A small indoor quadcopter needs the top member of its frame. It ties the standoffs together, carries the flight electronics and guards the propellers. Positions in mm from the craft's centre, +x left, +y tail.
- Standoffs with M2 threads below it: (±12, -49.3), (±45.8, 0), (0, 45.8).
- Flight board hung underneath on M2 screws at (0, ±18.03) and (±18.03, 0). It weighs 5 g, which makes 5 N in a crash. The chips in its middle run warm, 2.6 below the plate.
- Four 40 mm propellers at (±26.5, ±26.5), their hubs 2 below the plate, draw air from above. They must not touch a flat wall.
- An aerial 3 across is threaded through at (0, 13.8), where its holder's 3.2 mast then stands.
- The camera pivots at y = -43.6, 7.5 below the plate. Its lens, 9.4 across and reaching 8 forward, tilts up 30 degrees.
- Overall room 120 x 120. Quantity: 500 a year.

Everything here is a hole in a flat sheet, so the plate is drilled and routed from 0.8 mm phenolic laminate in one set-up. The laminate doesn't conduct, so it neither shorts the board below nor screens an aerial on it.

Four 43 mm openings feed the propellers with 1.5 mm round the tips. The outline is 106 mm square with 26.5 mm corners centred on the motors, so the rim is 5 mm wide and the tips lie 6.5 mm inside a wall's reach. Neighbouring openings leave webs at least 10 mm wide, which carry the board and standoff screws in 2.2 mm holes. The crash load is only 1.25 N a screw.

A 14 mm window over the board's middle lets warm air out. The V-notch, 7 mm deep, is needed because the lens rises above the plate's underside at 30 degrees. The aerial hole is 3.5 mm, to pass the aerial and guide the mast. Three further pairs of holes are spare.

The model, in CadQuery:

```python
"""Upper plate."""

from math import sqrt
import cadquery as cq

M2_CLEAR = 2.2
PLATE_W, PLATE_T = 106.0, 0.8
MOTOR_PITCH = 53.0
CORNER_R = (PLATE_W - MOTOR_PITCH) / 2
OPENING_D = 43.0
NOTCH_DEPTH, NOTCH_EDGE_R = 7.2, 0.4
INSIDE_R = 0.6  # left by the router bit
WINDOW_W = 14.0
SPARE_HOLES = [(8.6, -45.7, 2.2), (9.0, -7.5, 5.0), (9.3, 9.3, 3.0)]  # x, y, d; each on both sides
AERIAL_HOLE_Y, AERIAL_HOLE_D = 13.8, 3.5
POST_OUT, FRONT_POST_X, FRONT_POST_Y = 45.8, 12.0, -49.3
POSTS = [(-FRONT_POST_X, FRONT_POST_Y), (FRONT_POST_X, FRONT_POST_Y), (-POST_OUT, 0), (POST_OUT, 0), (0, POST_OUT)]
BOARD_TURN = 45
BOARD_PITCH = 25.5
BOARD_REACH = BOARD_PITCH / sqrt(2)
BOARD_SCREWS = [(0, BOARD_REACH), (-BOARD_REACH, 0), (0, -BOARD_REACH), (BOARD_REACH, 0)]

notch = (
    cq.Workplane("XY")
    .center(0, -PLATE_W / 2)
    .polygon(4, 2 * NOTCH_DEPTH)
    .extrude(PLATE_T)
)
window = cq.Sketch().rect(WINDOW_W, WINDOW_W, angle=BOARD_TURN).vertices().fillet(INSIDE_R)

plate = (
    cq.Workplane("XY")
    .rect(PLATE_W, PLATE_W)
    .extrude(PLATE_T)
    .edges("|Z")
    .fillet(CORNER_R)
    .cut(notch)
)
plate = (
    plate.edges("|Z")
    .edges(
        cq.selectors.BoxSelector(
            (-NOTCH_DEPTH - 1, -PLATE_W / 2 - 1, -1),
            (NOTCH_DEPTH + 1, -PLATE_W / 2 + 1, PLATE_T + 1),
        )
    )
    .fillet(NOTCH_EDGE_R)
)
plate = (
    plate.edges("|Z")
    .edges(cq.selectors.NearestToPointSelector((0, -PLATE_W / 2 + NOTCH_DEPTH, PLATE_T / 2)))
    .fillet(INSIDE_R)
)

plate = (
    plate.faces(">Z")
    .workplane(origin=(0, 0, 0))
    .placeSketch(window)
    .cutThruAll()
    .faces(">Z")
    .workplane(origin=(0, 0, 0))
    .rarray(MOTOR_PITCH, MOTOR_PITCH, 2, 2)
    .hole(OPENING_D)
    .faces(">Z")
    .workplane(origin=(0, 0, 0))
    .pushPoints(POSTS + BOARD_SCREWS)
    .hole(M2_CLEAR)
)
for x, y, d in SPARE_HOLES:
    plate = plate.faces(">Z").workplane(origin=(0, 0, 0)).pushPoints([(-x, y), (x, y)]).hole(d)
plate = (
    plate.faces(">Z")
    .workplane(origin=(0, 0, 0))
    .pushPoints([(0, AERIAL_HOLE_Y)])
    .hole(AERIAL_HOLE_D)
)

result = plate
```
